- Presses on a pipette's piston seal so that it cannot shift, and passes the plunger's push to the blow-out tube below.
- Heights are from the top of that seal, an O-ring of 1 mm cord in a bore of 2.71 mm. The bore's cup widens to 4.1 mm at 0.9 mm and ends at 2.5 mm.
- A spring under the cup lifts cup, seal and gland with 2.2 N. A fixed ring with a 4.2 mm hole must stop them; its underside is at 3.6 mm.
- The plunger's flat face, 4 mm across, must meet the gland at 13.3 mm. It then pushes it down 2.2 mm, against up to 4 N of spring plus seal friction.
- The steel piston, 1.01 mm across, slides through the gland.
- Room: 8.8 mm across below the fixed ring, and 7.1 mm inside a spring above 6.3 mm.
- 20 minutes at 121 °C, with sample vapour. 50,000 a year.

To clamp the seal, the gland may touch nothing else below it. Its nose is 2.63 mm across and 1.2 mm long. The shoulder above then stays 0.3 mm clear of the cup's inner step, and the flange 0.3 mm clear of its rim. All of the spring's 2.2 N goes through the O-ring.

The part is injection moulded in PVDF, for the vapour and 121 °C.

- **Flange:** 6.6 mm across and 0.8 mm thick, with its top at 3.6 mm. It meets the fixed ring, whose hole is 4.2 mm, and so sets the rest position.
- **Upper tube:** 4 mm across, narrowing to 3.76 mm. It passes through the ring and ends at 13.3 mm, where the plunger lands. At 4 N its end face carries 4 / 8 mm² = 0.5 MPa.
- **Bore:** 1.11 mm over the lowest 2 mm, which guides the piston beside its seal. Above that it opens to 1.7 mm and then 2 mm, so the piston does not rub along the whole length.

CAD program (FreeCAD, mm):

```python
"""Gland."""

import FreeCAD as App
import Part
from FreeCAD import Vector

PISTON_D = 1.01  # sweeps 2 % over the setting, which the air cushion's stretch takes
CORD = 1
PISTON_SQUEEZE = 0.15
SEAL_Z = 8.7
GLAND_TOP = 23
GLAND_Z = SEAL_Z + CORD  # the gland's nose lies on the piston seal, which the blow-out spring presses against it
SEAL_R = PISTON_D / 2 + CORD * (1 - PISTON_SQUEEZE)
GUIDE_R = PISTON_D / 2 + 0.05
FLANGE_Z = (12.5, 13.3)  # the gland's flange, shut in under the fixed ring; like SEAL_Z and GLAND_TOP, counted from 9.7 below the seal's top, which is the solid's origin


def turn(*points):
    """Revolves an outline of (radius, height) about an upright axis."""
    corners = [Vector(r, 0, z) for r, z in points]
    face = Part.Face(Part.makePolygon(corners + corners[:1]))
    return face.revolve(Vector(0, 0, 0), Vector(0, 0, 1), 360)


under, over, top = (z - GLAND_Z for z in (*FLANGE_Z, GLAND_TOP))
gland = turn((GUIDE_R, 0), (SEAL_R - 0.04, 0), (SEAL_R - 0.04, 1.2), (1.8, 1.2), (2, 1.5), (2, under), (3.3, under), (3.3, over),
             (2, over), (1.88, top), (1, top), (0.85, 2.5), (GUIDE_R, 2))

result = gland
Part.show(result)
```
